The motor controller on each of a drone's arms sits in an open-topped metal case and needs a cover. The case's rim is 150 x 88 mm. Take the centre of its seat as the datum, with x along the arm.

The cover lands on four small collars with M4 threads, at x = 46 and y = 39.5 mm to each side. They set the squeeze of a soft foam gasket, 150 x 90 mm, which lies on the rim. Between the collars the cover must stay flat enough to keep the gasket tight.

Inside, two live screw heads, 10 mm across, stand 7 mm above the seat at x = -22.5, y = 23 and -23. A loop of signal cable reaches a similar height near the middle. The rotor blades pass overhead, so stay within 40 mm of the seat. Expect spray, sun and daily hosing. 6000 a year.

Live terminals stand above the rim, so the cover has to be a hood, and it should insulate. I mould it in PA6-GF30, which 6000 a year justifies.

The rim is a 150 x 90 mm plate, 2.5 mm thick, that covers the whole gasket. Inside it a hood of 140 x 66 mm rises 13 mm. With a 2.2 mm wall that leaves 10.8 mm inside, or nearly 4 mm over the screw heads. A square turret, 34 mm wide and 24 mm high, stands in the middle.

The step from rim to hood stiffens the long sides, where the gasket pushes up between the screws. Six low ribs run across the hood's top.

The hood's sides slope by 8 degrees and the turret's by 2, so the part leaves the mould without slides. Corners are rounded inside and out to keep the wall even. Four 4.5 mm holes take the screws.

The model, in CadQuery:

```python
"""Controller lid."""

import cadquery as cq

ESC_HALF = 75
ESC_SIDE = 44
STRAP_EAR = 39.5
STRAP_X = (-46, 46)
ESC_BOLTS = [(x, y) for x in STRAP_X for y in (-STRAP_EAR, STRAP_EAR)]


def oblong(x, y, r):
    """A rounded rectangle with half sizes x and y."""
    return cq.Sketch().rect(2 * x, 2 * y).vertices().fillet(r)


def punch(x, y, r, high, tip, draft):
    """The steel that forms a pocket: drafted, with a rounded tip."""
    steel = cq.Workplane("XY").placeSketch(oblong(x, y, r)).extrude(high, taper=draft)
    return steel.faces(">Z").edges().fillet(tip)


def root(x, y, z):
    """The edges at height z that lie within x and y of the middle."""
    return cq.selectors.BoxSelector((-x, -y, z - 0.1), (x, y, z + 0.1))


ESC_RIM = oblong(ESC_HALF, ESC_SIDE + 1, 10)


def controller_lid_form(inset=0):
    body, tower = (
        punch(x - inset, y - inset, r - inset, high - inset, 3.4 - inset, draft)
        for (x, y, r, high), draft in (((70, 33, 9, 13), 8), ((17, 17, 7, 24), 2))
    )
    form = body.union(tower).edges(root(18, 18, 13 - inset)).fillet(1.2 + inset)
    if not inset:
        rim = cq.Workplane("XY").placeSketch(ESC_RIM).extrude(2.5, taper=2)
        form = form.union(rim).edges(root(72, 36, 2.5)).fillet(1)
        for x in (-56, -44, -32, 32, 44, 56):
            rib = cq.Workplane("XY", origin=(x, 0, 13)).rect(2, 48).extrude(1.5, taper=5)
            form = form.union(rib)
    return form


result = (
    controller_lid_form()
    .cut(controller_lid_form(2.2))
    .cut(cq.Workplane("XY").pushPoints(ESC_BOLTS).circle(4.5 / 2).extrude(2.5))
)
```
